Behind a servo motor's stator stack sits a housing for the winding's end and the brake. Datum: stack face z = 0 on the axis, rearward negative; x sideways, y up.

- Stack: 192 square, corners cut back to 65. The housing's front face is glued to it all round.
- Four M10 screws at (86, 53.5) and its quarter turns, 20 kN each. Their 16 x 10 heads bear at z = -62.5 and stay below the rear face; two carry 13 mm sleeves, 5 mm in.
- Winding with its sensor: out to radius 88.5, back to z = -32.
- Rear face z = -74: a bearing carrier with a 134 spigot, 6 long, and four M5 at (±69.5, ±29.5). The rotor, 118 across, enters there.
- Power receptacle on top: centre x = 31, z = -24, seat y = 95, foot 40 square, M4 on a 32 square, 28 mm lead hole.
- M8 lifting eyes, shank 13, at (-85, 53.5) and (85, -53.5); an M5 earth screw inside.
- Splash-proof; 6,000 a year.

A deep box with many bosses suits pressure die casting in A380. The walls are 4.5 mm, the rear floor 6 mm, and the faces carry 0.5 mm of stock for turning.

The outline repeats the stack's cut corners. Each tie head sinks into an 11.5 mm pocket, 1.5 mm below the rear face. Under the head the pressure is 20,000/106 = 189 MPa, high for this alloy when hot, so it needs a preload test.

The rear opening is bored to 134 mm. It guides the carrier's spigot and passes the rotor with 8 mm on each side.

The M5 and M8 holes end inside cast bosses 17 and 23 mm deep, so no water can follow their threads. On top, a 42 mm square land is milled flat for the receptacle's seal. Its four M4 holes do pass through the wall and need sealing compound. The earth screw has its own boss, which faces the stack.

The model, in build123d:

```python
"""Rear shield."""

import functools
import math
from build123d import *

SIDE = 192
RECESS, LOBE_R, RECESS_R = 65, 8, 10  # corner recesses, as on the stack: a key passes along them to the bolts at the motor's front end
FRONT_LEN = 38
STACK_LEN = 160
REAR_LEN = 74
X_STACK = -FRONT_LEN
X_REAR = X_STACK - STACK_LEN
STOCK = 0.5  # on the machined faces of the pressure die castings
CORE_DRAFT = 2
LEAD_IN = 0.7
DRILL_POINT = 0.3  # length of a 118 degree point, in diameters
TAP_DRILL = {2.5: 2.05, 3: 2.5, 4: 3.3, 5: 4.2, 8: 6.8, 10: 8.5, 12: 10.2}
CLEARANCE_HOLE = {2.5: 2.9, 3: 3.4, 4: 4.5, 5: 5.5, 6: 6.6, 10: 11}
TIE_AT = (86, 53.5)
TIE_M = 10
TIE_BOSS_R, TIE_POCKET_R, TIE_POCKET_DEPTH = 10.5, 9.5, 11.5
SLEEVE_D = 13
SLEEVE_SEAT = 5
REAR_SIDE, REAR_DRAFT, REAR_WALL, REAR_FLOOR = 191.4, 0.6, 4.5, 6
OPENING = 134  # lets the rotor through
EYE_AT, EYE_THREAD, EYE_DRILLED, EYE_BOSS = (-85, 53.5), 15.5, 18, 23  # their depths
M5_THREAD, M5_DRILLED, M5_BOSS = 11, 13, 17  # all blind
EARTH_AT = (31, 73)
CORNER_SCREW = (69.5, 29.5)
POWER_X, POWER_Y, POWER_SEAT, POWER_PAD, POWER_HOLE = -222, 31, 95, 88, 28
POWER_FOOT = 40
POWER_SCREWS = 32
POWER_LAND = (42, 42, 4.5)  # milled seat and its corner radius


def turned(point, angle):
    c, s = math.cos(math.radians(angle)), math.sin(math.radians(angle))
    return (point[0] * c - point[1] * s, point[0] * s + point[1] * c)


def around(point, count, first=0):
    return [turned(point, first + 360 * k / count) for k in range(count)]


def square(pitch, centre=(0, 0)):
    return [(centre[0] + a * pitch / 2, centre[1] + b * pitch / 2) for a, b in ((1, 1), (-1, 1), (-1, -1), (1, -1))]


TIES = around(TIE_AT, 4)
SLEEVES = TIES[::2]
EYES = around(EYE_AT, 2)
COVER_SCREWS = around(CORNER_SCREW, 2)
CARRIER_SCREWS = [(-x, y) for x, y in COVER_SCREWS]


def profile(points):
    """A face through corners (x, y) or (x, y, radius)."""
    with BuildSketch() as sketch:
        Polygon(*[p[:2] for p in points], align=None)
        for x, y, *radius in points:
            if radius and radius[0]:
                fillet(sketch.vertices().sort_by_distance((x, y, 0))[0], radius[0])
    return sketch.sketch


def softened(sketch, radius):
    """The same outline, with its sharp outer corners rounded."""
    return offset(offset(sketch, -radius, mode=Mode.PRIVATE), radius, mode=Mode.PRIVATE)


def prism(sketch, z0, z1, angle=0, edge=0):
    """The sketch at z0, drawn to z1; it narrows by the draft angle, and its far end has an edge radius."""
    way = math.copysign(1, z1 - z0)
    with BuildPart() as part:
        extrude(Plane.XY.offset(z0) * sketch, abs(z1 - z0), dir=(0, 0, way))
        if angle:
            draft(part.faces().filter_by(Plane.XY, reverse=True), Plane((0, 0, z0), z_dir=(0, 0, way)), angle)
        if edge:
            fillet(part.faces().sort_by(Axis.Z)[-1 if way > 0 else 0].edges(), edge)
    return part.part


def ring(points):
    """A round body about Z, from the corners (r, z) or (r, z, radius) of its section."""
    with BuildPart() as part:
        revolve(Plane.XZ * profile(points), Axis.Z)
    return part.part


def pin(radius, z0, z1, angle=0):
    """A cylinder or cone from z0 to z1, which narrows by the draft angle."""
    return ring([(0, z0), (radius, z0), (radius - abs(z1 - z0) * math.tan(math.radians(angle)), z1), (0, z1)])


def boss(radius, floor, top):
    """A cast boss of that radius at its top, with draft and a fillet at its foot."""
    way = math.copysign(1, top - floor)
    foot = radius + abs(top - floor) * math.tan(math.radians(CORE_DRAFT))
    return ring([(0, floor - way), (foot + 1, floor - way), (foot + 1, floor), (foot, floor, 0.8), (radius, top), (0, top)])


def tapped(size, z, way, thread, drilled):
    """A blind tapped hole from the face at z, with its drill point."""
    core = TAP_DRILL[size]
    steps = [(0, 0), (size / 2, 0), (size / 2, thread), (core / 2, thread), (core / 2, drilled), (0, drilled + DRILL_POINT * core)]
    return ring([(r, z + way * depth) for r, depth in steps])


def bore(d, z, way, depth, lead=LEAD_IN):
    """A flat-bottomed bore from the face at z, with a lead-in."""
    return ring([(r, z + way * h) for r, h in ((0, -1), (d / 2 + lead + 1, -1), (d / 2, lead), (d / 2, depth), (0, depth))])


def oblong(x, y, radius=0):
    return profile([(x[0], y[0], radius), (x[1], y[0], radius), (x[1], y[1], radius), (x[0], y[1], radius)])


def centred(size, radius, grow=0):
    return oblong((-size[0] / 2 - grow, size[0] / 2 + grow), (-size[1] / 2 - grow, size[1] / 2 + grow), radius + grow)


def stack_corners(inset=0):
    half, recess, lobe = SIDE / 2 - inset, RECESS - inset, max(LOBE_R - inset, 3)
    quarter = [(half, recess, lobe), (recess, recess, RECESS_R + inset), (recess, half, lobe)]
    return [(*turned(p, 90 * k), p[2]) for k in range(4) for p in quarter]


def shield_room(inset, *pads):
    """The mouth of a shield: its wall follows the stack, and swells into a boss at each tie screw."""
    with BuildSketch() as sketch:
        add(profile(stack_corners(inset)))
        with Locations(*TIES):
            Circle(TIE_BOSS_R, mode=Mode.SUBTRACT)
        for pad in pads:
            add(pad, mode=Mode.SUBTRACT)
    return softened(sketch.sketch, 4)


def corner_cut(at, room, radius):
    """What a pocket takes of a corner, round the screw that stands there."""
    sx, sy = math.copysign(1, at[0]), math.copysign(1, at[1])
    return oblong(sorted((at[0] - sx * room, at[0] + sx * 30)), sorted((at[1] - sy * room, at[1] + sy * 30)), radius)


def tie_pocket(room):
    return corner_cut(TIE_AT, room, room - 0.5)


@functools.cache
def rear_casting():
    back, floor, seat = -REAR_LEN - STOCK, -REAR_LEN + REAR_FLOOR, -REAR_LEN + TIE_POCKET_DEPTH
    inset = (SIDE - REAR_SIDE) / 2
    pad = oblong((POWER_Y - POWER_FOOT / 2 - 1, SIDE), (POWER_PAD + 1, SIDE), 2)
    with BuildPart() as room:
        add(prism(shield_room(inset + REAR_WALL, pad), STOCK, floor, 1.25, 1.5))
        with PolarLocations(0, 4):
            add(prism(tie_pocket(TIE_POCKET_R + REAR_WALL + 0.5), floor - 1, seat + REAR_WALL, 3, 1.5), mode=Mode.SUBTRACT)
        for at in EYES:
            add(prism(corner_cut(at, 9, 8), floor - 1, -REAR_LEN + EYE_BOSS, 2.5, 1.5), mode=Mode.SUBTRACT)
        with Locations(*COVER_SCREWS, *CARRIER_SCREWS, EARTH_AT):
            add(boss(5.3, floor, -REAR_LEN + M5_BOSS), mode=Mode.SUBTRACT)
    with BuildPart() as part:
        add(prism(profile(stack_corners(inset)), STOCK, back, REAR_DRAFT, 2))
        add(room.part, mode=Mode.SUBTRACT)
        with PolarLocations(0, 4):
            add(prism(tie_pocket(TIE_POCKET_R + 0.7), back - 1, seat, 3, 1), mode=Mode.SUBTRACT)
        # Cored holes
        add(pin(OPENING / 2 - 0.3, back, floor, 4), mode=Mode.SUBTRACT)
        with Locations(*TIES):
            r = CLEARANCE_HOLE[TIE_M] / 2 - 0.25
            add(ring([(0, STOCK), (r, STOCK), (r - 0.9, (seat + STOCK) / 2), (r, seat), (0, seat)]), mode=Mode.SUBTRACT)
        with Locations(*EYES):
            add(pin(TAP_DRILL[8] / 2 - 0.25, back, back + EYE_DRILLED, 2.3), mode=Mode.SUBTRACT)
        with Locations(*COVER_SCREWS, *CARRIER_SCREWS):
            add(pin(TAP_DRILL[5] / 2 - 0.2, back, back + M5_THREAD, 3), mode=Mode.SUBTRACT)
        with Locations(EARTH_AT):
            add(pin(TAP_DRILL[5] / 2 - 0.2, -REAR_LEN + M5_BOSS, -REAR_LEN + M5_BOSS - M5_THREAD, 3), mode=Mode.SUBTRACT)
    return part.part


def top_face(x, z, height):
    """A place on the flat top of a casting; its Z points up out of the metal."""
    return Location(Plane((x, height, z), x_dir=(0, 0, 1), z_dir=(0, 1, 0)))


with BuildPart() as part:
    add(rear_casting())
    add(pin(SIDE, 0, 2), mode=Mode.SUBTRACT)
    add(pin(SIDE, -REAR_LEN, -REAR_LEN - 2), mode=Mode.SUBTRACT)
    add(bore(OPENING, -REAR_LEN, 1, REAR_FLOOR + 1), mode=Mode.SUBTRACT)
    with Locations(*TIES):
        add(pin(CLEARANCE_HOLE[TIE_M] / 2, 1, -REAR_LEN), mode=Mode.SUBTRACT)
    with Locations(*SLEEVES):
        add(bore(SLEEVE_D, 0, -1, SLEEVE_SEAT, 0.5), mode=Mode.SUBTRACT)
    with Locations(*COVER_SCREWS, *CARRIER_SCREWS):
        add(tapped(5, -REAR_LEN, 1, M5_THREAD, M5_DRILLED), mode=Mode.SUBTRACT)
    with Locations(*EYES):
        add(tapped(8, -REAR_LEN, 1, EYE_THREAD, EYE_DRILLED), mode=Mode.SUBTRACT)
    with Locations(EARTH_AT):
        add(tapped(5, -REAR_LEN + M5_BOSS, -1, M5_THREAD, M5_DRILLED), mode=Mode.SUBTRACT)
    # Seat, lead hole and four M4 for the receptacle's flange
    with Locations(top_face(POWER_Y, POWER_X - X_REAR, POWER_SEAT)):
        add(prism(centred(POWER_LAND[:2], POWER_LAND[2]), 0, 2), mode=Mode.SUBTRACT)
        add(pin(POWER_HOLE / 2, 1, POWER_PAD - POWER_SEAT - 1), mode=Mode.SUBTRACT)
        with Locations(*square(POWER_SCREWS)):
            add(pin(2, 1, POWER_PAD - POWER_SEAT - 1), mode=Mode.SUBTRACT)

result = part.part
```
